- Closes the cylinder of a pneumatic gripper from below and guides the piston's lower end. Datum: axis and the housing's underside, z up.
- Housing: 56 mm mouth, 2.6 deep; six M4 threads at radius 34.5, 15° either side of 30°, 150° and 270°; two 5 mm dowels at radius 35, at 0° and 185°, standing 3 mm out.
- Piston: stops at z −17.5; its 50 mm guide ring runs between z −15.5 and −2. Air enters above the ring and must reach the space below.
- Robot adapter: recess 60 across, 20 deep; M8 screws at radius 35, at 90°, 210°, 330°; 5 mm dowels there at 60° and 240°, standing 10 mm out and locating in the housing.
- Air passages, 2.5 mm, at radius 33.4, at 314° and 346°, continue to the adapter.
- Loads: 8 bar proof; 1.9 kN from the piston at its stop.
- Dry factory air; 1,000 a year.

A flange with a pot below it fits the recess and gives the piston its length. It is nearly all round, so I turn it from 7075 bar and hard anodise it, which also suits the air chamber.

- The pot is 56 across and 16 deep below a 5 mm flange. Its 3.5 mm floor sees about 31 MPa at 8 bar (0.75 × 0.8 × 25² / 3.5²). The piston at its stop loads it harder: 1.9 kN gives at most about 74 MPa (3 × 1900 / (2π × 3.5²)), against a yield of over 400.
- The 50 mm guide bore and the 55.94 spigot are cut in one chucking, so the piston's lower guide lines up with the cylinder.
- Three flutes, 0.9 deep, lead air past the guide ring and leave 2.1 mm of wall.
- A groove beside the spigot takes a 1.5 mm O-ring, squeezed to 1.2.
- The M4 heads are countersunk so that the flange lies flat on the adapter. The 5.2 mm dowel holes clear the pins.
- Each air passage has an O-ring seat at both ends, and between them an M3 thread, where a set screw can shut it.

The model, in FreeCAD:

```python
"""Base cover. z = 0 is the bottom of its pot; the housing's underside lies at z = 21."""

import math

import FreeCAD as App
import Part
from FreeCAD import Vector

JAWS = (270, 30, 150)                           # directions of the jaws
SECTORS = tuple(a + 60 for a in JAWS)           # directions of the mounting holes and air flutes
EDGE = 0.3
LEAD = 0.5                                      # lead-in chamfers
BODY_D = 80
MOUTH_D = 56
MOUNT_R = 35
PORT_SPREAD = 16
PORT_A = (SECTORS[0] - PORT_SPREAD, 5)          # under the piston: opens
PORT_B = (SECTORS[0] + PORT_SPREAD, 18)         # over the piston: closes
PORTS = (PORT_A, PORT_B)
PASSAGE_R = 33.4
BASE_PORT_THREAD, SEAT_D, SEAT_DEPTH = 3, 5, 0.8                # direct feed with O-rings 3 x 1
POT_D, POT_H, FLANGE_T = 56, 16, 5
SEAM_Z = POT_H + FLANGE_T
CAVITY_D, POT_FLOOR = 50, 3.5                   # guides the piston's skirt
FLUTE_D, FLUTE_DEPTH = 8, 0.9                   # three flutes lead the air past the guide ring
FLUTE_R = CAVITY_D / 2 + FLUTE_DEPTH - FLUTE_D / 2
SPIGOT_D, SPIGOT_H = MOUTH_D - 0.06, 2
BASE_GROOVE_D, BASE_GROOVE_H = 59.6, 1.2        # for the base seal
MOUNT_CLEAR = 8.4
BASE_SCREWS = tuple(a + side * 15 for a in JAWS for side in (-1, 1))
BASE_SCREW_R = 34.5
BASE_CLEAR = 4.5
BASE_SINK = 9.2
DOWELS = (0, 185)                               # unevenly spaced, so that the cover goes on one way only
LOCATORS = (60, 240)                            # clearance for the dowels of the robot's flange, which locate in the housing
DOWEL_CLEAR = 5.2

UP, DOWN = Vector(0, 0, 1), Vector(0, 0, -1)


def way(angle):
    """The level direction at that angle."""
    return Vector(math.cos(math.radians(angle)), math.sin(math.radians(angle)), 0)


def polar(radius, angle, z=0):
    return way(angle) * radius + Vector(0, 0, z)


r, pot, spigot, cavity, top = BODY_D / 2, POT_D / 2, SPIGOT_D / 2, CAVITY_D / 2, SEAM_Z + SPIGOT_H

# pot, flange, the groove of the base seal, and spigot
profile = [(0, 0), (pot - LEAD, 0), (pot, LEAD), (pot, POT_H), (r - EDGE, POT_H), (r, POT_H + EDGE), (r, SEAM_Z - EDGE), (r - EDGE, SEAM_Z),
           (BASE_GROOVE_D / 2, SEAM_Z), (BASE_GROOVE_D / 2, SEAM_Z - BASE_GROOVE_H), (spigot, SEAM_Z - BASE_GROOVE_H), (spigot, top - LEAD), (spigot - LEAD, top),
           (cavity + LEAD, top), (cavity, top - LEAD), (cavity, POT_FLOOR), (0, POT_FLOOR)]
points = [Vector(x, 0, z) for x, z in profile]
cover = Part.Face(Part.makePolygon(points + points[:1])).revolve(Vector(0, 0, 0), UP, 360)

# air flutes
cuts = [Part.makeCylinder(FLUTE_D / 2, top - POT_FLOOR, polar(FLUTE_R, a, POT_FLOOR)) for a in SECTORS]

# holes for its own screws, the mounting screws, its own dowels and those of the robot's flange
for a in BASE_SCREWS:
    place = polar(BASE_SCREW_R, a, POT_H)
    cuts.append(Part.makeCylinder(BASE_CLEAR / 2, FLANGE_T, place))
    cuts.append(Part.makeCone(BASE_SINK / 2, BASE_CLEAR / 2, (BASE_SINK - BASE_CLEAR) / 2, place))
for a in SECTORS:
    cuts.append(Part.makeCylinder(MOUNT_CLEAR / 2, FLANGE_T, polar(MOUNT_R, a, POT_H)))
for a in DOWELS + LOCATORS:
    place = polar(MOUNT_R, a, SEAM_Z)
    cuts.append(Part.makeCylinder(DOWEL_CLEAR / 2, FLANGE_T, place, DOWN))
    cuts.append(Part.makeCone(DOWEL_CLEAR / 2 + EDGE, DOWEL_CLEAR / 2, EDGE, place, DOWN))

# base ports, with an O-ring seat at each end
for a, _ in PORTS:
    cuts.append(Part.makeCylinder(BASE_PORT_THREAD / 2, FLANGE_T, polar(PASSAGE_R, a, POT_H)))
    cuts.append(Part.makeCylinder(SEAT_D / 2, SEAT_DEPTH, polar(PASSAGE_R, a, POT_H)))
    cuts.append(Part.makeCylinder(SEAT_D / 2, SEAT_DEPTH, polar(PASSAGE_R, a, SEAM_Z), DOWN))

result = cover.cut(cuts).removeSplitter()
Part.show(result)
```
